This cover holds four live terminals in a trunking end and parts them from each other at 500 V. Along the run, zero is the gland's face; depth counts back from the rear of a steel earth plate that covers 0 to 20.2 mm. The plate must seat on two pillars, 9.2 mm over their corners, at 6 mm and ±32 mm from mid-height. Terminal axes lie 9.75 mm deep at ±7.5 and ±22.5 mm. Each terminal is an 11 mm round barrel from 16 to 35.8 mm, then narrows evenly to a level blade at 49 mm, 4 mm thick and 16.1 mm wide from front to back. Cable of 8.9 mm enters behind. An insulating floor lies 21.5 mm deep; its own saddles, 12 mm high at 16 and 34 mm, hold the barrels from behind. Past the plate, the steel front leaves an opening 75 mm high. At 44 mm, 2 mm thick barriers of the mating joint stop against this part, at 0 and ±15 mm. Plugging and unplugging load each terminal with up to 50 N. 10,000 are made yearly.

Each terminal must not slide back, pull out or turn, and its neighbour is only 15 mm away. One PA6-GF30 V0 moulding, drawn straight front to back, does all of it together with the floor's saddles.

The 2.5 mm front wall starts 0.25 mm behind the earth plate, so the plate seats on its pillars and not on plastic. Under the plate the wall is 64 mm high, notched round the pillars. Beyond it, it widens to 73 mm and passes the 75 mm opening.

Five partitions, 2 mm thick, run 18.75 mm back to the insulating floor. The outer two begin past the pillars. The middle three meet the joint's barriers and form the stop.

Saddles hold the barrels from the front, against the floor's saddles, which keep them from dropping back, with a shoulder behind each that closes round the cable. At the open end, 2.4 mm thick cheeks are cut to the terminal's taper. It can neither turn nor come forward.

The end edge is scalloped at each blade, and eight shallow pockets lie in the front face.

The model, in CadQuery:

```python
"""Terminal block.

x runs along the run, with the gland's face at x = 33; y runs to the back, with the earth plate's rear at y = -10.75; z is height from the middle.
"""

from math import cos, pi
import cadquery as cq

DEPTH = 27.5
BACK = DEPTH / 2
DRAFT = 0.5
PLAY = 0.25
SIDES = (1, -1)


def pair(x, z):
    return [(x, side * z) for side in SIDES]


WAY_PITCH = 15
WAYS = [WAY_PITCH * k for k in (1.5, 0.5, -0.5, -1.5)]
CORE_D = 8.9  # 25 mm2 of fine tinned strands in halogen-free silicone for 180 C
SHEET = 1
WEB = BACK - SHEET
GLAND_END = 33
BRIDGE_END = 53.2
POST_X = 39
POST_Z = 32
POST_AF = 8
POST_L = 23
POST_WASHER = 0.5
POST_SEAT = POST_AF / cos(pi / 6) + 0.2
BRIDGE_Y = WEB - POST_WASHER - POST_L  # rear of the earth plate, where it seats on the pillars
BLOCK_END, BLOCK_H, BLOCK_R, BLOCK_WALL, SCALLOP, SCALLOP_D = 77, 73, 4, 2.5, 1.5, 10
BLOCK_FRONT = BRIDGE_Y + PLAY  # the earth plate seats on the pillars, metal on metal
POCKET_X, POCKET_W, POCKET_H, POCKET_DEPTH = (62, 70), 6.5, 7, 1.2
TAIL_H, BASE_T, PARTITION = 64, 2, 2
TUBE_D, TUBE_WALL, TUBE_L, BLADE_L = 11, 2, 47, 14
TUBE_X, TUBE_Y = 49, -1
BARREL_L = TUBE_L - BLADE_L - 1.2 * TUBE_D
BLADE_T = 2 * TUBE_WALL
SADDLE_T, SADDLE_X = 2.4, (TUBE_X, 67)  # on each side of the crimp


def facing(y, x=0):
    """The workplane that looks to the front: its x is x, its y is z."""
    return cq.Workplane("XZ", origin=(x, y, 0))


def rising(y):
    """The workplane that looks to the back: its x is x, its y is -z."""
    return cq.Workplane(cq.Plane(origin=(0, y, 0), xDir=(1, 0, 0), normal=(0, 1, 0)))


def way_bores(x, diameter, length):
    """A cylinder along the run for each way."""
    return (
        cq.Workplane("YZ", origin=(x, 0, 0))
        .pushPoints([(TUBE_Y, z) for z in WAYS])
        .circle(diameter / 2)
        .extrude(length)
    )


def terminal_seats(y, width):
    """Two saddles for each terminal, on a floor at y; a shoulder in the first closes round the core and takes the push of plugging in"""
    return (
        rising(y)
        .pushPoints([(x, z) for x in SADDLE_X for z in WAYS])
        .rect(SADDLE_T, width)
        .extrude(TUBE_Y - 2 - y, taper=DRAFT)
        .cut(way_bores(TUBE_X, TUBE_D, TUBE_L))
        .cut(way_bores(0, CORE_D + 0.1, TUBE_X))
    )


def terminal_cheeks(y):
    """They fit each terminal's taper, so that it neither turns nor pulls out"""
    height = TUBE_Y + TUBE_D / 2 - y
    cheeks = (
        rising(y)
        .center(BLOCK_END - SADDLE_T / 2, 0)
        .rect(SADDLE_T, 4 * WAY_PITCH)
        .extrude(height, taper=DRAFT)
    )
    outline = pair(BARREL_L, TUBE_D / 2) + pair(TUBE_L - BLADE_L, -BLADE_T / 2)
    for way in WAYS:
        terminal = (
            rising(y)
            .polyline([(TUBE_X + x, way + z) for x, z in outline])
            .close()
            .extrude(height, taper=-DRAFT)
        )
        cheeks = cheeks.cut(terminal)
    return cheeks


floor = BLOCK_FRONT + BLOCK_WALL
start, length = BRIDGE_END + PLAY, BLOCK_END - GLAND_END

head = cq.Sketch().rect(BLOCK_END - start, BLOCK_H).vertices().fillet(BLOCK_R)
block = facing(floor, (start + BLOCK_END) / 2).placeSketch(head).extrude(BLOCK_WALL, taper=DRAFT)
tail = facing(floor, GLAND_END + length / 2).rect(length, TAIL_H).extrude(BLOCK_WALL, taper=DRAFT)
block = block.union(tail)

posts = facing(floor).pushPoints(pair(POST_X, POST_Z)).circle(POST_SEAT / 2).extrude(BLOCK_WALL)
scallops = (
    facing(floor)
    .pushPoints([(BLOCK_END + SCALLOP_D / 2 - SCALLOP, z) for z in WAYS])
    .circle(SCALLOP_D / 2)
    .extrude(BLOCK_WALL)
)
block = block.cut(posts).cut(scallops)

for z in range(-2, 3):  # partitions; the outer two stop short of the pillars
    x = POST_X + POST_SEAT / 2 + PARTITION if abs(z) == 2 else GLAND_END
    partition = (
        rising(floor)
        .center((x + BLOCK_END) / 2, z * WAY_PITCH)
        .rect(BLOCK_END - x, PARTITION)
        .extrude(WEB - BASE_T - floor, taper=DRAFT)
    )
    block = block.union(partition)

block = block.union(terminal_seats(floor, WAY_PITCH - 1))
block = block.union(terminal_cheeks(floor))

pockets = [(x, z * WAY_PITCH) for x in POCKET_X for z in (-1, 0, 1)] + pair(POCKET_X[1], 2 * WAY_PITCH)
block = block.cut(
    facing(BLOCK_FRONT)
    .pushPoints(pockets)
    .rect(POCKET_W, POCKET_H)
    .extrude(-POCKET_DEPTH)
    .edges("|Y")
    .fillet(1)
)

result = block
```
